Two levers share one pivot bolt on a handlebar control, and this piece fills the space between them. It stands on the flat top of the bracket's upper ear, round a bolt shank of 8.9 mm. The upper lever's underside is 9.8 mm above that ear.

A wave washer, 13 mm outside and 0.7 mm high as fitted, must sit on the piece and push the lever up with 25 N. The piece itself must never touch the lever: heights in the stack scatter by 0.35 mm in all. A fixed post leaves room for 17.4 mm in diameter. It gets wet and muddy, and it must not corrode or seize on the bolt. We need 20,000 a year at very low cost.

Acetal suits a wet spacer that carries only 25 N: it doesn't corrode, it slides on steel, and it comes finished from an injection mould.

The height follows from the gap. At 9.3 mm the rim stands 0.5 mm below the lever, more than the 0.35 mm of scatter. The washer needs its seat 0.7 mm below the lever, so I sink it 0.2 mm into the top, in a recess of 13.6 mm that also keeps it centred.

The outside is 16 mm, which leaves a rim round the recess and clears the post. The bore is 9.2 mm at its tightest and opens slightly toward the bottom, while the outside tapers toward the top, so the piece leaves the mould easily.

The model, in OpenSCAD:

```openscad
// Collar.

$fn = 96;

PIVOT_D = 9;
COLLAR_D = 16;
COLLAR_H = 9.3;
HOT_PLAY = 0.5;  // between the collar and the hot-start lever
WAVE_D = 13;  // a wave washer in the collar's top presses the hot-start lever against the bolt's head
WAVE_H = 0.7;

r0 = PIVOT_D / 2 + 0.1;
r1 = COLLAR_D / 2;
r = WAVE_D / 2 + 0.3;
floor = COLLAR_H + HOT_PLAY - WAVE_H;

function unit(v) = v / norm(v);

// The arc that rounds the corner p between its neighbours a and b
function fillet(a, p, b, radius, steps = 12) =
    let (
        u = unit(a - p),
        v = unit(b - p),
        half = acos(u * v) / 2,
        centre = p + unit(u + v) * radius / sin(half),
        start = p + u * radius / tan(half) - centre,
        from = atan2(start.y, start.x),
        sweep = -sign(cross(u, v)) * (180 - 2 * half)
    )
    [for (i = [0:steps]) centre + radius * [cos(from + sweep * i / steps), sin(from + sweep * i / steps)]];

outer_foot = [r1, 0];
outer_top = [r1 - 0.15, COLLAR_H];
recess_top = [r + 0.1, COLLAR_H];
recess_foot = [r, floor];
bore_top = [r0, floor];

rotate_extrude()
    polygon(concat(
        [[r0 + 0.1, 0], outer_foot],
        fillet(outer_foot, outer_top, recess_top, 0.4),  // the outer top edge
        [recess_top],
        fillet(recess_top, recess_foot, bore_top, 0.25),  // the foot of the washer's recess
        [bore_top]
    ));
```
